- Datum: the wrist axis at the underside of a fixed wrist block; z up.
- The part hangs a plate gripper from the block and turns it through 255 degrees.
- Bearings: two of 12 x 24 x 6 mm, side by side from z 2 to 14, inner rings 15.8 mm outside. The block's bore below them is 21 mm.
- Drive: a 4 mm shaft with a flat comes from above and ends at z 15. The motor plate's underside is at z 28. A key can reach in from the side at z 21.
- Gripper: its 5 mm lid lies against the part at z -6, with three countersunk M3 x 10 screws on a 9.5 mm radius, one of them 90 degrees from the flat.
- A stop pin sweeps below the block, outside radius 19 mm.
- A needle's sleeve, 10 mm across, slides down through the block and past the part. Its axis is 19 mm from the wrist axis, so the part must stay within radius 14 mm there.
- Load: up to 1 N m of tilt from a 0.6 kg rack held 110 mm off the axis and the gripper's own weight; 0.6 N m of torque.
- Yearly number: 60.

The spindle joins motor, bearings and gripper on one axis, so I turn it from 6061-T6 bar.

A 26 mm flange, 5.5 mm thick, takes 5 mm of each gripper screw. It runs 0.5 mm below the block. A 15 mm shoulder above it bears only on the lower bearing's inner ring and passes freely through the 21 mm bore.

The 12 mm seat carries both bearings. A circlip in a groove just above them, at z 14, keeps the spindle from dropping. With centres 6 mm apart, the bearings take 1 N m / 6 mm = 167 N each. The seat is solid up to z 13, and its bending stress is 1,000 N mm / 170 mm³ = 6 MPa.

From the top, a 4.05 mm bore receives 11.5 mm of motor shaft and ends 2 mm below it. An M3 set screw at z 21 presses on the flat, where the key can reach it. The top stays 1.5 mm below the motor plate.

The part in build123d (millimetres):

```python
"""Wrist spindle."""

import math
from build123d import *

UP = (0, 0, 1)
DOWN = (0, 0, -1)
EAST = (1, 0, 0)
LOW, CUT = (Align.CENTER, Align.CENTER, Align.MIN), Mode.SUBTRACT


def ring(r, count, start=0):
    return [(r * math.cos(a), r * math.sin(a)) for a in (math.radians(start + 360 * k / count) for k in range(count))]


def level(z, places, x=0, y=0):
    return [(x + u, y + v, z) for u, v in places]


WORLD = Location()
CLIP_GROOVE, CLIP_SLOT = 11.5, 1.1  # DIN 471, shaft 12
WRIST_H = 28
WRIST_GAP = 6
WRIST_LIP = 2
WRIST_BEARING = (12, 24, 6)
WRIST_SET = 21
SPINDLE_TOP = WRIST_H - 1.5
WRIST_SCREWS = ring(9.5, 3, 90)
WRIST_CLIP = WRIST_LIP + 2 * WRIST_BEARING[2]
SPINDLE = [(0, -WRIST_GAP), (13, -WRIST_GAP), (13, -0.5), (7.5, -0.5), (7.5, WRIST_LIP), (6, WRIST_LIP), (6, WRIST_CLIP), (CLIP_GROOVE / 2, WRIST_CLIP),
           (CLIP_GROOVE / 2, WRIST_CLIP + CLIP_SLOT), (6, WRIST_CLIP + CLIP_SLOT), (6, SPINDLE_TOP - 0.5), (5.5, SPINDLE_TOP), (2.025, SPINDLE_TOP), (2.025, 13), (0, 13)]


def spots(frame, points, way=UP):
    return [frame * Plane(p, z_dir=way).location for p in points]


def studs(points, d, height, way=UP, mode=Mode.ADD):
    with Locations(*spots(WORLD, points, way)):
        Cylinder(d / 2, height, align=LOW, mode=mode)


def holes(points, d, depth, way=UP):
    studs(points, d, depth, -Vector(way), CUT)


def turned(profile):
    with BuildPart() as part:
        with BuildSketch(Plane.XZ):
            Polygon(*profile, align=None)
        revolve(axis=Axis.Z)
    return part.part


with BuildPart() as part:
    add(turned(SPINDLE))
    holes(level(-WRIST_GAP, WRIST_SCREWS), 3, WRIST_GAP - 0.5, DOWN)
    holes([(6, 0, WRIST_SET)], 3, 6, EAST)

result = part.part
```
